Beneath a robot's brush deck, a removable frame holds the sweeping roller in place and sets its height above the floor. Datum: floor, wheel axle and centre line; y forward.

- Roller: 151 mm long, 21 mm radius, axis at y −26, height 20. It must reach the floor through the frame. Its right-hand bearing sits in a loose cap, x 78.2 to 90 and y −33.8 to −18.2, with its foot at height 7; the frame keeps this cap in the deck.
- Deck underside at height 7. Four slots, 8.8 mm wide and 2 mm from front to back, have ledges at height 14: x ±38 at y −51.6, facing back, and x ±52 at y −0.4, facing forward.
- A rubber lip, 151 × 7 × 1 mm, stands against a face at y −44.
- The deck rests on the floor through this part with about 3 N, and slides at 0.3 m/s over carpet and joints.
- The owner removes and refits it without tools, and cannot fit it backwards.
- Make 100,000 a year.

A flat frame 2.5 mm thick leaves 4.5 mm under it for crumbs. Its window is 155.6 × 35 mm and passes the roller's bristles; the rear edge carries the lip. Four narrow skids, at x ±83 and ±91, reach down to the floor outside the window. They slope up to front and rear, so they ride over joints and pile.

Four hooks are moulded in one with the frame. Their barbs are 0.45 mm deep with 45° ramps, so a pull by hand frees them. Each hook is 1.25 mm thick and about 7 mm long to its catch, so passing the slot strains it by 1.5 × 1.25 × 0.40 / 7² = 1.5%, which ABS takes repeatedly. The front hooks stand further apart than the rear ones, and a reversed guard does not enter. Injection moulding can make it without slides, as the lower half rises beneath the barbs. For draft, each hook's outer face starts 0.1 mm inside the frame's edge and leans out to the catch. A straight edge would trap the steel under the barb above a 0.1 mm step, so the edge is set back by 0.1 mm across the width of each hook, flush with its root.

The model, in CadQuery:

```python
"""Roller guard."""

import cadquery as cq

WALL = 2
DRAFT = 0.6  # degrees
SHUT_OFF = 3  # degrees, on the hidden edges along which the halves of a mould shut on each other
BELLY = 10
FLOOR = BELLY + WALL


def both(*points):
    """The points and their mirror images across the centre line."""
    return [(side * x, y) for x, y in points for side in (1, -1)]


ROLLER = (-26, 20)
ROLLER_X = 75.4
DECK_X = 98
DECK_FOOT = 7
GUARD_HOOK_W, GUARD_BARB, GUARD_HOOKS, GUARD_SKIDS = 8.6, 0.45, (38, 52), (83, 91)  # rear and front hooks are staggered, so the guard fits one way only
GUARD_Y = (-51.6, -0.4)
GUARD_T = 2.5
GUARD_WINDOW = (-44, -9)


def guard_hooks():
    """Where the guard's four hooks stand, and the way their barbs point."""
    return [(x, y, way) for at, way in zip(zip(GUARD_HOOKS, GUARD_Y), (-1, 1)) for x, y in both(at)]


low, catch = DECK_FOOT - GUARD_T, FLOOR + WALL
middle, depth = sum(GUARD_Y) / 2, GUARD_Y[1] - GUARD_Y[0]

guard = (
    cq.Workplane("XY", origin=(0, middle, low))
    .rect(2 * (DECK_X - 2), depth)
    .extrude(GUARD_T)
    .edges("|Z")
    .fillet(3)
    .faces("<Z")
    .edges()
    .chamfer(1)
)
window = (
    cq.Workplane("XY", origin=(0, sum(GUARD_WINDOW) / 2, low))
    .rect(2 * (ROLLER_X + 2.4), GUARD_WINDOW[1] - GUARD_WINDOW[0])
    .extrude(GUARD_T)
    .edges("|Z")
    .fillet(1.5)
)
guard = guard.cut(window)

# the deck rides on these
skid = (
    cq.Workplane("YZ")
    .polyline([(GUARD_Y[1] - 2, low), (ROLLER[0] + 4, 0), (ROLLER[0] - 4, 0), (GUARD_Y[0] + 2, low)])
    .close()
    .extrude(DECK_X, both=True)
    .edges("|X and <Z")
    .fillet(10)
)
skids = (
    cq.Workplane("XY", origin=(0, 0, low))
    .pushPoints(both(*[(x, middle) for x in GUARD_SKIDS]))
    .rect(2, depth)
    .extrude(-1 - low, taper=DRAFT)
    .intersect(skid)
)
guard = guard.union(skids)

for x, y, way in guard_hooks():
    hook = (
        cq.Workplane("YZ", origin=(x, 0, 0))
        .polyline([
            (y - way * 0.1, DECK_FOOT),
            (y, catch),
            (y + way * GUARD_BARB, catch + GUARD_BARB),
            (y + way * GUARD_BARB, catch + 0.9),
            (y - way * 0.4, catch + 2.6),
            (y - way * 1.15, catch + 2.6),
            (y - way * 1.35, DECK_FOOT),
        ])
        .close()
        .extrude(7, both=True)
    )
    sides = (
        cq.Workplane("XY", origin=(x, y, DECK_FOOT))
        .rect(GUARD_HOOK_W, 6)
        .extrude(catch + 3 - DECK_FOOT, taper=SHUT_OFF)
    )
    guard = guard.union(hook.intersect(sides))  # ramps of 45 degrees let go by hand
    notch = cq.Workplane("XY", origin=(x, y + way * 0.45, low)).box(
        GUARD_HOOK_W + 0.2, 1.1, GUARD_T, centered=(True, True, False)
    )
    guard = guard.cut(notch)  # lets the steel under the barb draw downward

result = guard
```
